Fruit is pressed in this strainer cup, which hangs in the deck of a juice press and lifts out for emptying. Zero is the deck's top, on the cup's axis.

The deck is 2 mm sheet with a 101 mm round opening. A bracket stands on it 61 mm behind the axis. Below, the collecting bowl's rim is at -67 mm and 120 mm across inside.

A flat-edged plate of 95 mm diameter comes down with up to 772 N. At the end of its stroke its outer land, from 38 to 41 mm radius, is at -60 mm and should come to rest there; its middle is dished 2.5 mm lower. The plate enters at a slant, guided by the cup.

Half oranges of 85 mm must fit. Peel and pips stay in, down to grape seeds of about 3 mm, and no juice may squirt out sideways. Acid, detergent and daily handling. 30,000 a year.

I draw the cup from 1 mm stainless 304: no seams to clean, and the acid doesn't matter. The body is 100 mm outside, which leaves 0.5 mm in the deck's opening and a 98 mm bore, 1.5 mm round the plate. With some metal to trim, the blank is about 198 mm, a draw ratio of 2, near what this steel takes in one draw.

The rim rolls outward to 111 mm and down again, so its edge stands on the deck and its rounded top, 3.2 mm up, leads the slanting plate in. The rim carries the full 772 N and should be proved on the first cups.

The floor has a ledge at -60 mm for the plate to land on. Inside the ledge it is dished 3.5 mm, which bears pressure better than a flat sheet and keeps 1 mm below the plate. The underside ends at -64.5 mm, clear of the bowl.

Juice leaves by 121 holes of 2.5 mm, smaller than a grape seed, all in the floor and pierced after drawing. The wall stays plain.

The part in CadQuery (millimetres):

```python
"""Cup."""

from math import hypot, tan
import cadquery as cq

CUP_D = 100
CUP_T, CUP_DEPTH, CUP_R = 1, 60, 5  # depth from the deck to the ledge on which the plate lands
RIM_D, RIM_H, RIM_R = 111, 3.2, 2  # rolled down, so that its edge stands on the deck
SUMP_D, SUMP_DEPTH, SUMP_SLOPE = 30, 3.5, 23  # the floor is dished, to bear the pressure
JUICE_D = 2.5
JUICE_RINGS = [(0, 1), *((6.2 * k, 6 * k) for k in range(1, 6)), (41, 30)]  # radius and count


def outline(corners):
    """A closed profile through corners, rounded where a corner has a radius."""
    profile = cq.Workplane("XZ").moveTo(*corners[0][:2])
    for before, corner, after in zip(corners, corners[1:], corners[2:] + corners[:1]):
        if len(corner) == 2:
            profile = profile.lineTo(*corner)
            continue
        point = cq.Vector(*corner[:2])
        back = (cq.Vector(*before[:2]) - point).normalized()
        ahead = (cq.Vector(*after[:2]) - point).normalized()
        reach = corner[2] / tan(back.getAngle(ahead) / 2)
        start, end = point + back * reach, point + ahead * reach
        profile = profile.lineTo(start.x, start.y).tangentArcPoint((end.x, end.y), relative=False)
    return profile.close()


def cup_skin(t):
    """Corners of the cup's face that lies t under its food side, from the axis to the rim's edge; z = 0 is the deck."""
    wall, floor, crown, edge, bead = CUP_D / 2 - CUP_T + t, -CUP_DEPTH - t, RIM_H - t, RIM_D / 2 - t, RIM_R + CUP_T - t
    sump = SUMP_D / 2 + t * (hypot(SUMP_SLOPE, SUMP_DEPTH) - SUMP_SLOPE) / SUMP_DEPTH
    return [(0, floor - SUMP_DEPTH), (sump, floor - SUMP_DEPTH, 20 + t), (sump + SUMP_SLOPE, floor, 10 - t), (wall, floor, CUP_R - CUP_T + t), (wall, crown, bead), (edge, crown, bead), (edge, 0)]


cup = outline(cup_skin(0) + cup_skin(CUP_T)[::-1]).revolve(360, (0, 0, 0), (0, 1, 0))
for radius, count in JUICE_RINGS:
    cup = cup.cut(cq.Workplane("XY").polarArray(radius, 0, 360, count).circle(JUICE_D / 2).extrude(-2 * CUP_DEPTH))

result = cup
```
